A pull-up handle on a cleaning robot slides on two anodised aluminium tubes, 16 mm across. Each tube needs a guide at two levels, so we use 12,000 guides a year, ideally all alike.

Datum is the tube's axis at the lower seat, the top of a steel shelf. The upper seat is the underside of a plate 90 mm above. Both have a 17.5 mm hole for the tube and M3 threads 20 mm to either side of it. A frame stands 19 mm ahead of the axis, and at the upper seat a flange comes within 30 mm sideways.

When someone pushes the robot, each tube takes up to 60 N, 330 mm above the upper seat. At the lower seat a rubber ring round the tube, 2 mm thick and 21 mm outside, must be squeezed so that the handle stays where it is left. There is no grease, and there may be damp.

Acetal slides dry on anodised aluminium and ignores damp, and 12,000 a year pays for a mould.

The push is levered: 60 x 330 / 90 = 220 N at the lower guide and 280 N at the upper, if the tube bears right at the seats. Tilted in its play, it does bear mostly near them, but any spread along the barrels shortens the lever between the two forces and raises both. At the middles of the bores, 48 mm apart, they would be 60 x 351 / 48 = 440 N and 500 N. Even 500 N on only 10 mm of length is 500 / (16 x 10) = 3 N/mm2, which is little for acetal. I make the barrel 40 mm long so that the load can spread along it as the ends wear. It is 22 mm across at its foot, and at least 2.4 mm of wall remains round the bore.

A moulded bore needs taper to leave its core, and a tapered bore would guide at one end only. So it is moulded small and then sized straight through to 16.2 mm. With 0.2 mm of play over the 90 mm between seats, the grip moves less than 1 mm either way.

The 4 mm flange is 26 x 53 mm, inside the room on both sides, and takes two M3 screws. In its seat face is a recess 22 mm wide and 1.6 mm deep, which squeezes the rubber ring by a fifth. The upper guides simply leave it empty.

The model, in OpenSCAD:

```openscad
// Handle bush.

$fn = 96;

SIDES = [-1, 1];  // left, right
DRAFT = 1;
CLEAR = 3.4;  // clearance hole for M3
TUBE_D = 16;
HANDLE_BUSH_L = 40;
RING_SEAT = [22, 1.6];  // diameter, depth
BUSH_BORE = TUBE_D + 0.2;
BUSH_FLANGE = 4;
BUSH_HOLE = 20;
eps = 0.01;

// A round pin, narrowing by draft.
module peg(d, length, draft = 0) {
    cylinder(h = length, r1 = d / 2, r2 = d / 2 - length * tan(draft));
}

// A plate with round corners, narrowing by draft.
module pad(w, h, r, depth, draft = 0) {
    hull()
        for (x = [-1, 1], y = [-1, 1])
            translate([x * (w / 2 - r), y * (h / 2 - r), 0])
                peg(2 * r, depth, draft);
}

// A round hole up from z = 0, open at the bottom.
module hole(d, depth) {
    translate([0, 0, -eps])
        cylinder(h = depth + eps, d = d);
}

module moulded_bush() {
    difference() {
        union() {
            pad(26, 2 * BUSH_HOLE + 13, 9, BUSH_FLANGE, DRAFT);
            peg(22, HANDLE_BUSH_L, 0.6);
        }
        for (s = SIDES)
            translate([0, s * BUSH_HOLE, 0])
                hole(CLEAR, BUSH_FLANGE + eps);
        hole(RING_SEAT[0], RING_SEAT[1]);
    }
}

difference() {
    moulded_bush();
    hole(BUSH_BORE, HANDLE_BUSH_L + eps);
}
```
